- Keeps fingers out of a slot in which two coupled levers move, in the face that the back of the fingers lies on.
- Datum: centre of that face; depth counts inward.
- The slot is 30 mm high and runs the full length. Across it lies a recess 22.6 mm wide, 48.6 high and 4 deep.
- M3 threads in the recess floor at (6, 19.5) and (−6, −19.5), along and up.
- The levers come to 3.2 mm below the face at the end of their swing.
- Round link ends, 20 mm across, turn about axes 30 mm to each side, 10 mm below the face.
- Remaining gaps beside those ends: about 4 mm at most.
- The fingers press with up to 36 N. A strap closes over the area, so nothing may stand proud.
- 10 needed a year.

The shape is a cross: a plate 22 x 48 mm fills the recess, and a band 36 mm long and 29.4 high reaches along the slot toward the link ends. At 18 mm from the centre the band stops about 4 mm short of them.

Thickness is tight, because the levers come to 3.2 mm below the face. Over the slot I relieve the back to leave 2.4 mm, which keeps 0.8 mm clear. The ends on the recess floor keep the full 4 mm and lie flush.

With 36 N in the middle of the 30 mm span, the bending moment is 270 N mm. Only the plate's 22 mm reach the recess floor, so I count a section 22 x 2.4 mm. That makes 13 MPa, which printed PETG can bear. With a modulus of 2000 MPa it sags 0.4 mm, which leaves 0.4 mm clear of the levers.

It prints on its front face, so the side toward the skin comes out flat, with a 0.4 mm chamfer round it. Two countersunk M3 screws sit diagonally and leave no head proud.

The part in build123d (millimetres):

```python
"""Gear guard. Flush with the hand's face under the middle strap: closes the slot over the tails to within 4 of the links' lobes. z = 0 is its seat in the plate"""

from build123d import *

SLOT_H = 30
GUARD_L, GUARD_W, GUARD_H, GUARD_SUNK, GUARD_T, GUARD_PLAY, GUARD_SCREWS = 36, 22, 48, 4, 2.4, 0.3, [(6, 19.5), (-6, -19.5)]
SCREW = {3: (5.5, 2.5, 0.5, 3.4), 4: (7, 3, 0.7, 4.5), 5: (8.5, 4, 0.8, 5.5), 6: (10, 5, 1, 6.6)}
UP = (Align.CENTER, Align.CENTER, Align.MIN)


def rod(d, start, way, length):
    return Solid.make_cylinder(d / 2, length, Plane(start, z_dir=way))


def lead_in(d, start, way, size=0.4):
    return Solid.make_cone(d / 2 + size, d / 2, size, Plane(start, z_dir=way))


with BuildPart() as part:
    with BuildSketch(Plane.XY.offset(GUARD_SUNK)):
        Rectangle(GUARD_W, GUARD_H)
        Rectangle(GUARD_L, SLOT_H - 2 * GUARD_PLAY)
    extrude(amount=-GUARD_SUNK)
    chamfer(part.edges().group_by(Axis.Z)[-1], 0.4)
    Box(GUARD_L, SLOT_H, GUARD_SUNK - GUARD_T, align=UP, mode=Mode.SUBTRACT)
    for at in GUARD_SCREWS:
        add([rod(SCREW[3][3], (*at, 0), (0, 0, 1), GUARD_SUNK), lead_in(SCREW[3][3], (*at, GUARD_SUNK), (0, 0, -1), 1.7)], mode=Mode.SUBTRACT)

result = part.part
```
